Needed: 500 a year of the input shaft for the bend gear in a robot's wrist. A belt pulley drives it from outside, and it turns the gear's wave generator. Positions are along the bend axis from the wrist's centre.

- Inner bearing: 5 × 10 × 4, from 17.5 to 21.5 mm.
- Wave generator hub: bore 6, from 27.5 to 36.5 mm, with a Ø2 cross hole at 29.5.
- Outer bearing: 8 × 16 × 5, from 38 to 43 mm; inner ring Ø10.5 outside.
- Pulley: bore 8, from 43 to 50.5 mm, with a keyway for a 2 × 2 × 6 key. A washer and M3 screw on the shaft's end must draw it against the outer bearing.
- Torque 0.45 N m peak, reversing; 4,000 rpm. Greased.

The shaft is thin and reverses at speed, so it is turned from 42CrMo4, hardened, and ground on its seats.

The diameters climb outward, 5, 6, then a collar, then 8, so the inner bearing and generator slide on from one end and the outer bearing and pulley from the other. The collar is Ø10.5 and 1.5 mm wide, so it touches only the outer bearing's inner ring. The end screw clamps pulley and ring against it, and no clamping force passes through the balls. For that the shaft stops at 50.1 mm, 0.4 short of the washer's seat.

A Ø2 hole at 29.5 takes a pin through the generator's hub. Each side of the pin carries 0.45 / 0.006 = 75 N. The keyway is 1.2 mm deep, which leaves 1.3 mm of steel over the M3 thread in the end.

CAD program (build123d, mm):

```python
"""Bend shaft."""

import math
from collections import defaultdict, namedtuple
from types import SimpleNamespace as Sizes
from build123d import *

SLIP = 0.01
LEAD = 0.5  # lead-in chamfer
PITCH = {3: 0.5, 4: 0.7, 5: 0.8, 6: 1, 8: 1.25, 20: 1}
KEYWAY = {2: (1.2, 1), 4: (2.5, 1.8), 5: (3, 2.3)}  # DIN 6885: depth in the shaft and in the hub
SET17 = Sizes(size=17, ratio=80, od=60, w=5, pcd=54, n=8, m=3, pitch_d=43.18, cup=7.5, boss=27.2, boss_t=2.5, bore=10, boss_pcd=19.5, boss_n=8, boss_m=4, hub=11.5, hub_z=(-5, 4), shaft=6, key=0)
SMALL_SHAFT = 8
B688 = (8, 16, 5)
MR105 = (5, 10, 4)
J5_SEAT = 31.5
PULLEY = Sizes(boss=10.5, land=0.3, neck=12.5, boss_t=1.5, rim=2, flange_t=2, hub_t=5, face=7, x=43, recess=3, washer=(3.2, 12, 1))
WRIST_KEY = (2, 6)
CROSS_PIN = 2
X = Vector(1, 0, 0)
Y = Vector(0, 1, 0)
CENTRE = [(0, 0)]
Cut = namedtuple("Cut", "name kind plane spots d depth through above", defaults=(False, 0))
Round = namedtuple("Round", "start outside inside cuts flats keyways", defaults=((), (), (), ()))


def lathe(points, plane=Plane.XY, mode=Mode.ADD, rounds=()):
    """Revolves an outline of (radius, height) about the plane's z. rounds: (corner, radius)."""
    with BuildSketch(Plane(plane.origin, plane.x_dir, -plane.y_dir)) as outline:
        Polygon(*points, align=None)
        for corner, radius in rounds:
            fillet(outline.vertices().sort_by_distance((*points[corner], 0))[0], radius)
    revolve(outline.sketch, Axis(plane.origin, plane.z_dir), mode=mode)


def prism(sketch, plane, low, high, mode=Mode.ADD):
    extrude(plane.offset(low) * sketch, high - low, dir=plane.z_dir, mode=mode)


def oblong(wide, high, corner=0, at=(0, 0)):
    with BuildSketch() as sketch:
        with Locations(at):
            RectangleRounded(wide, high, corner) if corner else Rectangle(wide, high)
    return sketch.sketch


def above(z):
    return Plane.XY.offset(z)


def tap_drill(m):
    return round(m - PITCH[m] + 0.01, 1)


def ream_drill(d):
    return round(d - (0.2 if d <= 13 else 0.5), 1)


def cut_outline(cut):
    """Half the section of one hole."""
    r, top, floor = cut.d / 2, cut.above + 0.01, -cut.depth - 0.5 * cut.through
    if cut.kind in ("tap", "ream") and not cut.through:
        core, end = (tap_drill(cut.d) / 2, floor - 2 * PITCH[cut.d]) if cut.kind == "tap" else (ream_drill(cut.d) / 2, floor - 0.6)
        return [(0, top), (r, top), (r, floor), (core, floor), (core, end), (0, end - core * math.tan(math.radians(20)))]
    if cut.kind == "bore":
        return [(0, top), (r + LEAD + top, top), (r, -LEAD), (r, floor), (0, floor)]
    return [(0, top), (r, top), (r, floor), (0, floor)]


def cutter(cut):
    with BuildPart() as tool:
        lathe(cut_outline(cut))
    return tool.part


def machine(cuts):
    """Takes the holes out of the part that is being built, all that lie one way together."""
    ways = defaultdict(list)
    for cut in cuts:
        tool = cutter(cut)
        ways[tuple(round(c, 3) for c in cut.plane.z_dir)] += [cut.plane.location * Pos(u, v) * tool for u, v in cut.spots]
    for tools in ways.values():
        add(tools, mode=Mode.SUBTRACT)


def turned_outline(shape):
    """Half the section of a turned piece, with every outside corner chamfered."""
    def stairs(steps):
        starts = [shape.start] + [z for _, z in steps]
        return [(d / 2, z) for (d, end), start in zip(steps, starts) for z in (start, end)]

    corners = [Vector(p) for p in stairs(shape.outside) + stairs(shape.inside or [(0, shape.outside[-1][1])])[::-1]]
    outline = []
    for before, here, after in zip(corners[-1:] + corners, corners, corners[1:] + corners[:1]):
        a, b = here - before, after - here
        size = min(LEAD, round(0.3 * min(a.length, b.length), 1))
        outline += [here - a.normalized() * size, here + b.normalized() * size] if a.cross(b).Z > 0 and here.X > 0 and size else [here]
    outline = [(p.X, p.Y) for p in outline]
    return [p for k, p in enumerate(outline) if outline[k - 1][0] or p[0] or outline[(k + 1) % len(outline)][0]]


def make_key(shaft, wide, long):
    """DIN 6885 A, lying in a shaft along z."""
    with BuildSketch() as outline:
        SlotOverall(long, wide, rotation=90)
    with BuildPart() as key:
        floor = shaft / 2 - KEYWAY[wide][0]
        prism(outline.sketch, Plane.YZ, floor, floor + wide)
    return key.part


WRIST_PULLEY_X = PULLEY.x + PULLEY.boss_t + PULLEY.flange_t


def cross_hole(d, z):
    return Cut("cross pin", "drill", Plane((d / 2, 0, z), Y, X), CENTRE, CROSS_PIN, d, True)


J5_SPLINE_Z, J5_PIN_Z = J5_SEAT + SET17.w, J5_SEAT - SET17.hub_z[1] / 2
J5_INPUT_Z, J5_TAIL_Z = PULLEY.x - B688[2], J5_SEAT - SET17.cup - SET17.boss_t - MR105[2]  # the bend shaft has a bearing on each side of the gear
PULLEY_SEAT = WRIST_PULLEY_X + PULLEY.face - PULLEY.recess
SHAFT_END = PULLEY_SEAT - 0.4
PULLEY_KEYWAY, SHAFT_END_TAP = (PULLEY.x + 0.3 + WRIST_KEY[1] / 2, SMALL_SHAFT, *WRIST_KEY), Cut("end screw", "tap", above(SHAFT_END), CENTRE, 3, 7.5)
BEND_SHAFT = Round(J5_TAIL_Z, [(MR105[0] - SLIP, J5_SEAT - SET17.hub_z[1] - 2), (SET17.shaft - SLIP, J5_SPLINE_Z), (PULLEY.boss, J5_INPUT_Z), (SMALL_SHAFT, SHAFT_END)],
                   cuts=[cross_hole(SET17.shaft, J5_PIN_Z), SHAFT_END_TAP], keyways=[PULLEY_KEYWAY])
shape = BEND_SHAFT

with BuildPart() as piece:
    lathe(turned_outline(shape))
    for x, low, high in shape.flats:
        prism(oblong(40, 200, 0, (x + 20, 0)), Plane.XY, low, high, Mode.SUBTRACT)
    for z, *key in shape.keyways:
        add(Pos(0, 0, z) * make_key(*key), mode=Mode.SUBTRACT)
    machine(shape.cuts)

result = piece.part
```
